Each outer wing panel of our drone has a rib just inboard of the aileron. It holds the skins in shape, passes their lift to the spar, and forms the inner end wall of the aileron's opening. That opening begins 476 mm from the panel's root; the rib must end there.

At this place the section runs from y 34.5 (trailing edge) to y 316 (nose), with a flat underside and 0.8 mm skins. Through it pass:
- the main spar, 3 mm thick at y 222.1, with 4 mm square carbon caps on its front face
- the front spar, 3 mm, at y 285; like the main spar it stands from skin to skin, with a notch about 5 mm deep in its upper edge where it crosses the rib
- stringers, 3 x 6 mm on edge, at y 147.5, 185 and 255.4, under the upper skin and on the lower one; they cross at a slight slant
- a servo lead, 3 mm, near y 166

At 3.8 g the rib gathers about 27 N of lift. The panel is closed, but damp salt air gets in. 60 a year.

With 27 N to carry, the rib is sized by handling and gluing. It is laser-cut from 3 mm plywood, which puts every slot in its place in one cut, and varnished against damp.

It keeps its full length, back to where it is itself only 1.3 mm high, because it has to wall off the aileron's opening. Its outboard face lies at 476 mm.

Both spars enter from below. Their slots stop 5 mm under the upper edge, so a bridge holds the rib together while it is handled and bonded. The main slot is 7.3 mm wide and takes the spar and its caps together.

The six stringer notches are 6.1 mm deep and 3.5 mm wide. The extra half millimetre lets a strip cross at a slant through a square-cut notch.

A 16 mm hole at y 166, at half height, passes the servo lead with room to spare and saves a little mass. It lies between two stringer lines, clear of their notches.

CAD program (CadQuery, mm):

```python
"""Third panel rib. x from its mid-plane, which lies 474.5 from the panel's root; y from the trailing edge at the root, z from the wing's flat underside."""

import math
import cadquery as cq

GLUE = 0.1  # bond line
PLY = 3
SKIN = 0.8
INSIDE = SKIN + GLUE
FOIL = [(0, 0), (0.339, 0.085), (0.574, 0.114), (0.748, 0.119), (0.853, 0.109), (0.946, 0.084), (1.022, 0.035), (0.966, 0.01), (0.856, 0), (0, 0)]
FOIL_RADII = [1.3, 2, 1.05, 0.45, 0.3, 0.02, 0.13, 1.6]
EDGE_CUT = 6.5
CHORD = 320
KINK = 1020
KINK_EDGE = 74
KINK_CHORD = 238
TUBE = 25
TUBE_Y = 208
MAIN_SPAR_Y, FRONT_SPAR_Y, BRIDGE = TUBE_Y + TUBE / 2 + GLUE + PLY / 2, 285, 5
CAP = 4  # carbon caps of the main spars
CAP_Y = MAIN_SPAR_Y + PLY / 2 + GLUE + CAP / 2
STRINGER_H = 6
STRINGER_LINES, CABLE_LINE = [(134, 163), (178, 193), (254, 257)], (156, 178)
DOWN = (0, 0, -1)
RIGHT = (1, 0, 0)


def panel_station(x):
    """Trailing edge and chord; outboard of the kink, as if the taper went on."""
    return KINK_EDGE * x / KINK, CHORD + (KINK_CHORD - CHORD) * x / KINK


def foil(station):
    edge, chord = station
    return [cq.Vector(edge - EDGE_CUT + u * (chord + EDGE_CUT), w * (chord + EDGE_CUT)) for u, w in FOIL], [r * (chord + EDGE_CUT) for r in FOIL_RADII]


def outline(section, wall, aft):
    """A section's contour, wall inside its skin and cut off at y = aft: a start, three points for each arc, an end."""
    corners, radii = section
    ways = [(b - a).normalized() for a, b in zip(corners, corners[1:])]
    inward = [cq.Vector(w.y, -w.x) for w in ways]
    ends = [p + w * ((aft - p.x) / w.x) for p, w in ((corners[0] + inward[0] * wall, ways[0]), (corners[-1] + inward[-1] * wall, ways[-1]))]
    points = []
    for k, r in enumerate(radii):
        centre = corners[k + 1] - ways[k] * (r * math.tan(ways[k].getAngle(ways[k + 1]) / 2)) + inward[k] * r
        points += [centre - n.normalized() * (r - wall) for n in (inward[k], inward[k] + inward[k + 1], inward[k + 1])]
    return [(p.x, p.y) for p in (ends[0], *points, ends[1])]


def profile(section, wall):
    """The closed outline inside the skin; it ends where it is 1.3 thick."""
    points = outline(section, wall, section[0][0].x + 5 + 8.2 * wall)
    sketch = cq.Workplane("YZ").moveTo(*points[0])
    for k in range(1, len(points) - 1, 3):
        sketch = sketch.lineTo(*points[k]).threePointArc(points[k + 1], points[k + 2])
    return sketch.lineTo(*points[-1]).close()


def crossing(station, y, wall):
    """Where the section is at y: its lower point, its upper point, and the normal there."""
    hits = []
    for edge in profile(foil(station), wall).val().Edges():
        start, end = edge.positionAt(0).y, edge.positionAt(1).y
        if min(start, end) <= y < max(start, end):
            low, high = (0, 1) if start < end else (1, 0)
            for _ in range(24):
                mid = (low + high) / 2
                low, high = (mid, high) if edge.positionAt(mid).y < y else (low, mid)
            hits.append((edge.positionAt(low), edge.tangentAt(low)))
    (under, _), (over, way) = sorted(hits, key=lambda hit: hit[0].z)
    return under, over, cq.Vector(0, -way.z, way.y) * math.copysign(1, way.y)


def top(station, y):
    return crossing(station, y, INSIDE)[1].z


def line_y(line, x):
    return line[0] + (line[1] - line[0]) * x / KINK


def slot(y0, y1, height):
    """A cutter from below the rib up to the given height."""
    return cq.Workplane("XY").box(10, y1 - y0, height + 1, centered=(True, False, False)).translate((0, y0, -1))


SWEEP_ROOM = 0.3  # in a square-cut notch, for a strip that crosses the rib at a slant

x = 474.5
station = panel_station(x + PLY / 2)

rib = profile(foil(station), INSIDE + 0.05).extrude(PLY / 2, both=True)

# main spar with its cap, front spar
rib = rib.cut(slot(MAIN_SPAR_Y - PLY / 2 - GLUE, CAP_Y + CAP / 2 + GLUE, top(station, MAIN_SPAR_Y) - BRIDGE))
rib = rib.cut(slot(FRONT_SPAR_Y - PLY / 2 - GLUE, FRONT_SPAR_Y + PLY / 2 + GLUE, top(station, FRONT_SPAR_Y) - BRIDGE))

# stringer notches, square to the skin
for line in STRINGER_LINES:
    under, over, normal = crossing(station, line_y(line, x), INSIDE)
    for seat, way in ((over, normal), (under, DOWN)):
        notch = cq.Workplane(cq.Plane(origin=seat, xDir=RIGHT, normal=way)).box(10, PLY + 2 * GLUE + SWEEP_ROOM, 2 * (STRINGER_H + GLUE))
        rib = rib.cut(notch)

# cable hole
y = line_y(CABLE_LINE, x)
result = rib.cut(cq.Workplane("YZ").moveTo(y, top(station, y) / 2 + 0.5).circle(16 / 2).extrude(5, both=True))
```
